Our drone holds its height with a pressure sensor on the flight board. Gusts from the rotors get into the body through its vents and upset the reading. We want a small cover that calms the air at the sensor but still lets slow changes of pressure through.

The sensor is 2.5 x 2 mm and stands 1 mm above a flat circuit board; its vent hole is on top and must not be sealed or glued. Take the sensor's centre on the board's surface as the datum. There are about 10 mm of free height above the board. The cover may be fixed only to the board around the sensor. It carries no load, stays dry, and is placed by hand. Yearly need: 300,000.

The cover has to slow air without blocking it, which open-cell foam does by itself. A rigid cap would need a vent of its own and a moulding tool. The foam is blanked from sheet on a steel-rule die.

The pad is 6 mm square and 3 mm thick. Around the 2.5 x 2 mm sensor that leaves a rim of 1.75 to 2 mm, enough to stick to the board while the vent stays free of adhesive. Over the 1 mm sensor there is still about 2 mm of foam for the air to pass through. The 3 mm height is far below the 10 mm available, so nothing presses on it. The corners are rounded to 1 mm. Being square, it goes on in any of four positions.

CAD program (CadQuery, mm):

```python
"""Barometer pad. Open-cell foam, stuck to the board by its rim, keeps the rotors' draught off the barometer and leaves its vent free."""

import cadquery as cq

FOAM = 6
FOAM_HIGH = 3

pad = (
    cq.Workplane("XY")
    .rect(FOAM, FOAM)
    .extrude(FOAM_HIGH)
    .edges("|Z")
    .fillet(1)
)

result = pad
```
